A drone's user straps the battery to a tray outside the aircraft and slides both in from the front. One tray per drone, 200 a year. Datum: the bay's centre, x forward, in mm.

- Battery: 210 x 135 x 100, 4 kg, up to 120 N in a hard landing. Other packs are smaller, so strap positions must vary. Straps are 15 wide.
- The tray's edges run in two grooves 2.25 high. Their side walls are at y ±80.25 and their inner edges at ±75.9.
- The guides' raised walls end at x 101.5.
- Two posts stop the tray at the rear; their faces are at x -115.
- Two bought spring plungers with M6 threads sit in the tray and lock into holes at (114, ±83).
- It should add as little mass as possible.

A flat sheet does all of this. It is routed from 2 mm laminate, which slides in the 2.25 mm grooves and weighs about half as much as aluminium.

The tray is 160 mm wide and runs from the posts at x -115 to x 122. Only in front of the guides' walls, from x 104, does it widen to 180 mm, to carry the plungers in 6.4 mm holes.

Five rows of 20 x 3 mm slots, 9 mm apart across the tray, take the straps. The outermost lie at y ±72, just outside the largest pack, and the inner ones suit narrower packs. They also save mass.

As a plate resting on its two edges, the tray sees 120 N x 160 mm / 8 = 2.4 N m. Across a line of slots 137 mm of sheet remain, which gives about 26 MPa. Corners are rounded by 4 mm so that they don't catch.

CAD program (FreeCAD, mm):

```python
"""Battery tray. Takes a pack of 210 x 135 x 100, strapped through its slots."""

import FreeCAD as App
import Part
from FreeCAD import Vector

PLATE_T = 2
POST_T = 5
REAR_POST = (117.5, 30)
TRAY_X, TRAY_HALF_W, TRAY_CORNER = (POST_T / 2 - REAR_POST[0], 122), 80, 4
TRAY_EAR_X, TRAY_EAR_HALF_W = 104, 90
TRAY_SLOT, TRAY_SLOT_PITCH, TRAY_SLOTS = (20, 3), 9, 8
TRAY_ROWS, TRAY_FIRST_ROW, TRAY_ROW_PITCH = 5, 94, 44
TRAY_PULL_X = 110
RAIL_Y = 83
PLUNGER_X = 114
PLUNGER_THREAD = 6
PLUNGER_CLEAR = PLUNGER_THREAD + 0.4


def pair(x, y):
    return [(x, y), (x, -y)]


def upright(x0, x1, half_w):
    """Plate over an upright rectangle, centred on y = 0."""
    return Part.makeBox(x1 - x0, 2 * half_w, PLATE_T, Vector(x0, -half_w, 0))


def slot_cutter(length, width):
    """Round-ended slot along x, centred on the origin, through the plate."""
    r = width / 2
    x = length / 2 - r
    z = -1
    wire = Part.Wire([
        Part.LineSegment(Vector(-x, -r, z), Vector(x, -r, z)).toShape(),
        Part.Arc(Vector(x, -r, z), Vector(x + r, 0, z), Vector(x, r, z)).toShape(),
        Part.LineSegment(Vector(x, r, z), Vector(-x, r, z)).toShape(),
        Part.Arc(Vector(-x, r, z), Vector(-x - r, 0, z), Vector(-x, -r, z)).toShape(),
    ])
    return Part.Face(wire).extrude(Vector(0, 0, PLATE_T + 2))


slots = [(TRAY_FIRST_ROW - row * TRAY_ROW_PITCH, side * k * TRAY_SLOT_PITCH)
         for row in range(TRAY_ROWS) for k in range(2 if row else 1, TRAY_SLOTS + 1) for side in (1, -1)]

plate = upright(*TRAY_X, TRAY_HALF_W)
plate = plate.fuse(upright(TRAY_EAR_X, TRAY_X[1], TRAY_EAR_HALF_W)).removeSplitter()
corners = [e for e in plate.Edges if abs(e.CenterOfMass.z - PLATE_T / 2) < 1e-6]
plate = plate.makeFillet(TRAY_CORNER, corners)

slot = slot_cutter(*TRAY_SLOT)
cutters = [slot.translated(Vector(x, y, 0)) for x, y in slots]
cutters.append(slot.rotated(Vector(0, 0, 0), Vector(0, 0, 1), 90).translated(Vector(TRAY_PULL_X, 0, 0)))
cutters += [Part.makeCylinder(PLUNGER_CLEAR / 2, PLATE_T + 2, Vector(x, y, -1))
            for x, y in pair(PLUNGER_X, RAIL_Y)]

result = plate.cut(cutters)
Part.show(result)
```
